Each corner of a processor cooler has a nut that must not fall off and a spring-wire catch that must click between two positions; this clip looks after both, without tools, and 20,000 a year are needed. Measured from the nut's axis on top of a 4 mm metal flange, the nut has a collar 10.1 mm across and 2 mm high under an 8.6 mm body and must be free to rise 4 mm, and the flange offers an edge 5.8 mm away on one side and a 2.4 x 8 mm slot starting 5.8 mm away on the other. The 1 mm wire's axle lies on the flange 7.8 mm from the nut's axis, and its two legs, 12.8 mm apart, swing from upright to about 37° over the nut, to be held at either end by about 4 N. On the side of the flange's edge the wire also runs 8.5 mm down from its axle, in the plane in which the leg above swings but about 37° out of line with it, so that this lower end hangs plumb when the legs lean over the nut. The nut's clamping force bypasses the clip, which must meet UL 94 V-0.

Snap legs, claws and cams in one small piece call for a tough moulding: PA6 in a V-0 grade, with two small slides for the cams' undersides.

Two legs reach down past the flange, one round its edge and one through the slot, and hook under it by 0.7 mm with 0.2 mm of play. Two claws stand over the nut with their undersides 6 mm up, which leaves the 2 mm collar its 4 mm of rise. They overlap the collar by 0.55 mm and clear the body by 0.2 mm.

A lug with a 1.2 mm tunnel keeps the wire's axle on the flange. The legs run along two cheeks, 11.8 mm over their outer faces, and must spring over a cam about 1.3 mm high on each. Posts 6.7 mm tall stop them when they lean over the nut, and a snap leg stops the wire's lower end at upright. The 4 N is an estimate to be tested.

The model, in CadQuery:

```python
"""Retainer."""

from math import radians, tan
import cadquery as cq

DRAFT = 0.6
PLATE_T = 3
FLANGE_Z = 7
NUT_COLLAR_D = 10.1
NUT_COLLAR_H = 2
NUT_FLOAT = 4
CAGE, CAGE_R, CAGE_WALL, CAGE_T, CAGE_TAB_W, CAGE_POST_H, CAGE_LUG_W, CLAW, CLAW_T, SNAP = 11.8, 3.2, 1.4, 2.7, 5, 6.7, 9, 1.4, 1.4, 0.7
CHEEK_T, CHEEK_L, CAM_Y, CAM_W, CAM_RISE, CAM_Z, CAM_T = 2.3, 5.6, 5.5, 4.6, 1.3, 7, 1.2
WIRE_D = 1
WIRE_SPAN = 12.8
WIRE_Y = 7.8
SNAP_L = 5.6
SNAP_ROOT_T = 1.1
SNAP_TIP_T = 0.7
HOOK_Z = PLATE_T - FLANGE_Z - 0.2


def lathe(points):
    """A body of revolution about z from its (radius, z) corners."""
    return cq.Workplane("XZ").polyline(points).close().revolve(360, (0, 0, 0), (0, 1, 0))


def cone(d, z0, z1, draft=DRAFT):
    """A drafted round, d across at z0 and narrowing toward z1."""
    return lathe([(0, z0), (d / 2, z0), (d / 2 - abs(z1 - z0) * tan(radians(draft)), z1), (0, z1)])


inner, outer, over, leg = CAGE / 2, CAGE / 2 + CAGE_WALL, NUT_COLLAR_H + NUT_FLOAT, (WIRE_SPAN - WIRE_D) / 2
lean, barb = CAGE_POST_H * tan(radians(DRAFT)), inner - SNAP - 0.1

arms = (  # stop post above, snap leg below
    cq.Workplane("XZ")
    .polyline([(inner, 0), (inner - lean, HOOK_Z), (barb, HOOK_Z), (barb, HOOK_Z - 0.3), (inner, -SNAP_L), (inner + SNAP_TIP_T, -SNAP_L), (inner + SNAP_ROOT_T, 0),
               (outer, 0), (outer - lean, CAGE_POST_H), (inner + lean, CAGE_POST_H)])
    .close()
    .extrude(CAGE_TAB_W / 2, both=True)
    .intersect(
        cq.Workplane("XY")
        .rect(2 * CAGE, CAGE_TAB_W)
        .extrude(CAGE_POST_H, taper=DRAFT)
        .mirror("XY", union=True)
    )
)

claw = (  # so high over the collar that the nut rides up on its stud
    cq.Workplane("YZ")
    .polyline([(inner, 0), (outer, 0), (outer - lean, over + CLAW_T / 2), (inner + 0.4, over + CLAW_T), (inner - CLAW, over + CLAW_T), (inner - CLAW, over), (inner - lean, over)])
    .close()
    .extrude(CAGE_TAB_W / 2, both=True)
    .intersect(cq.Workplane("XY").rect(CAGE_TAB_W, 2 * CAGE).extrude(over + CLAW_T, taper=DRAFT))
)

cam = (
    cq.Workplane("XY", origin=(leg - lean, -CAM_Y, CAM_Z))
    .polyline([(-0.5, 0), (0, lean - CAM_W / 2), (CAM_RISE + 2 * lean, 0), (0, CAM_W / 2 - lean)])
    .close()
    .extrude(CAM_T)
    .edges("|Z").edges(">X").fillet(0.5)
)
cheek = (  # a leg of the wire springs against it, and snaps over its cam from stop to stop
    cq.Workplane("XY", origin=(leg - CHEEK_T / 2, CAM_W / 2 - CAM_Y - CHEEK_L / 2, CAGE_T))
    .rect(CHEEK_T, CHEEK_L)
    .extrude(CAM_Z + CAM_T - CAGE_T, taper=DRAFT)
    .union(cam)
)

tabs = arms.union(claw)
retainer = (
    cq.Workplane("XY")
    .rect(2 * outer, 2 * outer)
    .extrude(CAGE_T)
    .edges("|Z").fillet(CAGE_R + CAGE_WALL)
    .union(cq.Workplane("XY", origin=(0, -WIRE_Y, 0)).rect(CAGE_LUG_W, 3).extrude(CAGE_T))
    .cut(cq.Workplane("XY").rect(CAGE, CAGE_TAB_W).extrude(CAGE_T))
    .cut(cq.Workplane("XY").rect(CAGE_TAB_W, CAGE).extrude(CAGE_T))
    .union(cheek)
    .union(cheek.mirror("YZ"))
    .cut(cone(NUT_COLLAR_D + 0.5, 0, CAM_Z + CAM_T, -DRAFT))
    .union(tabs)
    .union(tabs.rotate((0, 0, 0), (0, 0, 1), 180))
    # keeps the wire's axle on the flange
    .cut(cq.Workplane("XY", origin=(0, -WIRE_Y, 0)).rect(2 * CAGE, WIRE_D + 0.2).extrude(WIRE_D + 0.2))
)

result = retainer
```
